- Floor of a drone's centre frame; ties arms, legs and payload rails together and carries the electronics. 300 a year, outdoors.
- Datum: centre; x across, y to the tail.
- M3: arm blocks, faces centred at (±69.5, ±143.25), arms 30° from x, screws 15 and 29 inboard, ±8 across; legs (±50, 0), (±60, 0); posts (±26, ±38), (±26, ±141); hangers x ±23.5, ±36.5, y -106, 63.
- M2.5: power board (±38, -76), (±12, -145), (±24, -51); controller (±21, ±26); vision x ±16, y 50, 78; radio x ±15.25, y 90.75, 121.25; sensor (±17, 141); fan x 31, 55, y 80, 104.
- Openings: fan 27 at (43, 92); M8 sockets (±54, -84); M12 button (-52, -54); 7 mm eyes (±6, 141); cooling air leaves through the floor to vents in the cover at (-43, 92) and (0, -70).
- Cover inside: 133 x 307, corners square to the arms, 6 inboard of block faces.
- Hard landing: 2.8 kN outward at each leg.

The landing pull settles material and thickness. At each leg, 2.8 kN goes through two M3 screws, 1.4 kN apiece. On 3 mm of screw and 1.5 mm of sheet that is 311 MPa of bearing pressure, against about 500 MPa for 7075-T6. A 1 mm sheet would see 467 MPa, which leaves too little.

Everything that mates is a hole in one plane, so the plate is laser-cut from flat sheet and needs no tool of its own. Holes are 3.4 mm for M3 and 2.9 mm for M2.5.

The outline is 130 x 304 mm with its corners cut square to the arms, which leaves just under 2 mm to the cover at sides and ends. Eight windows with 5 mm corner radii take out about 36 g and leave some 124 g. Those at (-44, 92) and (0, -74) also let the cooling air out to the cover's vents, so they must stay open. Between the windows beside the legs, a strip 31 mm wide carries the pull, at 68 MPa beside a screw hole. Further in, the load must bend round the middle window; a drop test has to confirm that region.

The model, in build123d:

```python
"""Lower plate."""

import math
from build123d import *

MOTOR_XY = 244
ARM_Z = 260
ARM_SWEEP = 30
ARM_SIDES = ((-1, -1), (1, 1), (1, -1), (-1, 1))
ROOT_REACH = 201.5  # motor axis to the face of the root block
CLEAR = {2.5: 2.9, 3: 3.4, 4: 4.5}
PLATE_T = 1.5
BODY_X, BODY_Y = 72, 165  # half sizes
PLATE_R = 4
LOWER_INSET, LOWER_END_INSET = 7, 13
TRAY_POST, END_POST = (26, 38), (26, 141)
FLOOR_WINDOWS = ((0, 0, 30, 76), (0, -74, 56, 30), (0, -118, 26, 38), (-44, 92, 28, 32), (46, 33, 24, 34), (-46, 33, 24, 34), (44, -26, 26, 22), (-44, -26, 26, 22))
WINDOW_R = 5
INTAKE_AT = (43, 92)
INTAKE_FAN_HOLES = (24, 24)
INTAKE_D = 27
ROOT_SCREW_X, ROOT_SCREW_Y = (-15, -29), 8
BRACKET_SCREW_X = (50, 60)
RAIL_X = 30
HANGER_SCREW_X = 6.5
HANGER_Y = (-106, 63)
POWER_HOLES = ((38, -76), (-38, -76), (12, -145), (-12, -145), (24, -51), (-24, -51))
FC_HOLE = (21, 26)
VISION_Y = 64
VISION_HOLES = (32, 28)
RADIO_Y = 106
RADIO_HOLES = (30.5, 30.5)
SENSOR_Y = 141
SENSOR_HOLES = (34, 0)
SENSOR_EYE_X = 6
SENSOR_EYE_D = 7
PAYLOAD_AT = (54, -84)
CAMERA_SOCKET_AT = (-54, -84)
PAYLOAD_D = 8
BUTTON_AT = (-52, -54)
BUTTON_THREAD = 12


def sin(angle):
    return math.sin(math.radians(angle))


def cos(angle):
    return math.cos(math.radians(angle))


def tan(angle):
    return math.tan(math.radians(angle))


def corners(x, y):
    return [(sx * x, sy * y) for sx, sy in ARM_SIDES]


def spot(place, x=0, y=0, z=0):
    return tuple((place * Pos(x, y, z)).position)


ARM_ANGLES = [math.degrees(math.atan2(sy * sin(ARM_SWEEP), sx * cos(ARM_SWEEP))) for sx, sy in ARM_SIDES]
PODS = [Pos(x, y, ARM_Z) * Rot(0, 0, a) for (x, y), a in zip(corners(MOTOR_XY, MOTOR_XY), ARM_ANGLES)]
ROOTS = [pod * Pos(-ROOT_REACH, 0, 0) for pod in PODS]
ROOT_HOLES = [spot(root, x, y)[:2] for root in ROOTS for x in ROOT_SCREW_X for y in (-ROOT_SCREW_Y, ROOT_SCREW_Y)]
BRACKET_HOLES = [(side * x, 0) for side in (1, -1) for x in BRACKET_SCREW_X]
POSTS = corners(*TRAY_POST) + corners(*END_POST)
HANGERS = [(side * RAIL_X, y) for side in (1, -1) for y in HANGER_Y]
HANGER_HOLES = [(x + side * HANGER_SCREW_X, y) for x, y in HANGERS for side in (1, -1)]
UNIT_HOLES = [*[(x / 2, VISION_Y + y / 2) for x, y in corners(*VISION_HOLES)], *[(x / 2, RADIO_Y + y / 2) for x, y in corners(*RADIO_HOLES)],
              (SENSOR_HOLES[0] / 2, SENSOR_Y), (-SENSOR_HOLES[0] / 2, SENSOR_Y), *[(INTAKE_AT[0] + x / 2, INTAKE_AT[1] + y / 2) for x, y in corners(*INTAKE_FAN_HOLES)]]
M8_SOCKETS = (PAYLOAD_AT, CAMERA_SOCKET_AT)
SENSOR_EYES = [(SENSOR_EYE_X, SENSOR_Y), (-SENSOR_EYE_X, SENSOR_Y)]


def drilled(points, d):
    """Through holes along z, as a list of cutting tools."""
    return [Solid.make_cylinder(d / 2, 1000, Plane((x, y, -500))) for x, y in points]


def corner_point(inset):
    """A point on the corner face of the body's plan, which is square to the arm."""
    return Vector(*spot(ROOTS[1], -inset)[:2])


def body_plan(inset=0.0, end_inset=None):
    """Plan of the centre body: a rectangle with its corners cut square to the arms."""
    x, y, c = BODY_X - inset, BODY_Y - (end_inset or inset), corner_point(inset)
    side, end = (x, c.Y - (x - c.X) / tan(ARM_SWEEP)), (c.X - (y - c.Y) * tan(ARM_SWEEP), y)
    half = [(end[0], -end[1]), (side[0], -side[1]), side, end]
    with BuildSketch() as plan:
        Polygon(*half, *[(-u, -v) for u, v in half], align=None)
        fillet(plan.vertices(), PLATE_R)
    return plan.sketch


LOWER_HOLES = {CLEAR[3]: ROOT_HOLES + BRACKET_HOLES + POSTS + HANGER_HOLES, CLEAR[2.5]: [*POWER_HOLES, *corners(*FC_HOLE), *UNIT_HOLES],
               INTAKE_D: [INTAKE_AT], PAYLOAD_D + 0.3: M8_SOCKETS, BUTTON_THREAD + 0.3: [BUTTON_AT], SENSOR_EYE_D + 0.5: SENSOR_EYES}


def lower_plate_outline():
    with BuildSketch() as outline:
        add(body_plan(LOWER_INSET, LOWER_END_INSET))
        for x, y, width, length in FLOOR_WINDOWS:
            with Locations((x, y)):
                RectangleRounded(width, length, WINDOW_R, mode=Mode.SUBTRACT)
    return outline.sketch


with BuildPart() as plate:
    extrude(lower_plate_outline(), PLATE_T)
    for d, points in LOWER_HOLES.items():
        add(drilled(points, d), mode=Mode.SUBTRACT)

result = plate.part
```
